The head of our toy robot closes from front and back, and at each side the two halves form a round hole for an ear. Design the ear. Both sides take the same piece, so the year's need is 60,000.

Measure outwards along the hole's axis from the inner wall of a slot inside the head. The slot is 1.4 mm wide and 18.8 mm across, cut in three ribs 1.4 mm thick, spaced 4 mm apart, in each half. The hole through the wall is 16.3 mm across, and the head's outer skin lies at 4.8 mm. The ear should stand clear of the skin so that it reads as a button, and have no sharp edge.

A child may pull it with 67 N. It is laid into one half before the other closes over it, in any rotation.

Since the head closes round the ear, a flange can hold it without screw or glue. The flange is 18.4 mm across and 1.2 mm thick, too wide for the 16.3 mm hole. Under 67 N it bears on six rib edges, each about 1.4 × 1 mm, which is 8 MPa and easy for ABS.

The cap is fully round, so it needs no aligning. Its body is 16 mm across at the flange and a little less at the front. It is 7.3 mm high, which leaves about 2.6 mm outside the skin.

It is injection moulded and hollow from behind, with walls and face 1.6 mm thick, and 2 mm in the narrow ring round the dish, so that the front doesn't sink. The mould parts at the flange, which hides the gate inside the head. A dish 11 mm across and 0.4 mm deep marks the face, and the outer edge is rounded to 1.1 mm.

The model, in OpenSCAD:

```openscad
// Ear cap.

$fn = 96;

THIN = 1.6;  // the cap's wall
EAR_D = 16;
EAR_FACE = 47.3;
EAR_DISH = 11;
EAR_ROOT = 40;
EAR_FLANGE = [18.4, 1.2];
EAR_ROUND = 1.1;  // the fillet around the face

// Points of an arc about c, from angle a to angle b.
function arc(c, r, a, b, steps = 24) =
    [for (i = [0:steps]) let (t = a + (b - a) * i / steps) c + r * [cos(t), sin(t)]];

// Drawn along z, from its flange.
module ear_cap() {
    r = EAR_D / 2;
    top = EAR_FACE - EAR_ROOT;
    lean = atan(0.1 / (top - EAR_FLANGE[1]));  // the side's draft
    round_centre = [r - 0.1 - EAR_ROUND * (1 - sin(lean)) / cos(lean), top - EAR_ROUND];

    rotate_extrude()
        polygon(concat(
            [[0, top - 0.4], [EAR_DISH / 2 - 0.4, top - 0.4], [EAR_DISH / 2, top]],
            arc(round_centre, EAR_ROUND, 90, lean),
            [[r, EAR_FLANGE[1]], [EAR_FLANGE[0] / 2, EAR_FLANGE[1]], [EAR_FLANGE[0] / 2, 0],
             [r - THIN, 0], [r - THIN - 0.15, top - 2], [0, top - 2]]
        ));
}

ear_cap();
```
